- Joins twelve stator coils into three phases and a star point, and these to three supply pins.
- Datum: the motor's axis, seen from the shaft end; x across, y up.
- Coil wires, 0.75 thick: two per tooth, with teeth every 30° from 75°. One is 11.2 out along the tooth and 1.86 to its clockwise side; the other is 12.0 out and 2.66 to the other side.
- Supply pins, 0.9 thick, at x -1.9, 0.6 and 3.1, all at y 15.2.
- It rests on the coil insulators inside a 36 bore. A rotor of 19.3 diameter is pushed through it at assembly.
- Behind the insulators there is 2.4 of room, up to the film on an earthed steel plate. Wire ends stand out 0.5.
- 6.2 A rms, 19 A for a second; 10,000 a year.

Twenty-four coil ends in fixed places are quicker to solder into an etched FR4 board than to join by hand. The board is a ring, 35.4 mm outside and 19.9 mm inside. It sits in the bore with 0.3 mm a side, and the rotor passes with the same clearance.

It is 1.2 mm thick. With 0.5 mm of wire standing out behind it, about 0.7 mm remains to the film on the steel plate. A 1.6 mm board would leave only 0.3 mm.

The coil holes are 1.1 mm, so all the 0.75 mm wires find their way in together when the board is lowered on. The pin holes are 1.15 mm. The coil holes nearest the bore keep 0.85 mm of board beside them.

The model, in OpenSCAD:

```openscad
// Connection board.

$fn = 96;

WINDOW_X = 0.6;
TEETH = 12;
FIRST_TOOTH = 75;
TOOTH_PITCH = 360 / TEETH;
TOOTH_W = 2.6;
FILM = 0.125;
FILM_PLAY = 0.03;  // varnish fills the play
LINING = FILM + FILM_PLAY;
WIRE_PITCH = 0.8;
FIRST_ROW = 11.2;
BOARD_OD = 35.4;
BOARD_ID = 19.9;  // the rotor goes in through it
BOARD_T = 1.2;
COIL_HOLE = 1.1;
TERMINAL_HOLE = 1.15;
PIN_PITCH = 2.5;
PIN_Y = 15.2;
TERMINALS = [for (k = [1, 0, -1]) [WINDOW_X + k * PIN_PITCH, PIN_Y]];  // U, V, W

// Where the start and the finish of a tooth's coil pass through the board:
// how far out along the tooth, and how far beside its middle.
first = TOOTH_W / 2 + LINING + WIRE_PITCH / 2;
coil_ends = [
    [FIRST_ROW, -first],
    [FIRST_ROW + WIRE_PITCH, first + WIRE_PITCH]
];

module board() {
    linear_extrude(BOARD_T)
        difference() {
            circle(d = BOARD_OD);
            circle(d = BOARD_ID);
            for (tooth = [0 : TEETH - 1])
                rotate(FIRST_TOOTH + tooth * TOOTH_PITCH)
                    for (end = coil_ends)
                        translate(end) circle(d = COIL_HOLE);
            for (terminal = TERMINALS)
                translate(terminal) circle(d = TERMINAL_HOLE);
        }
}

board();
```
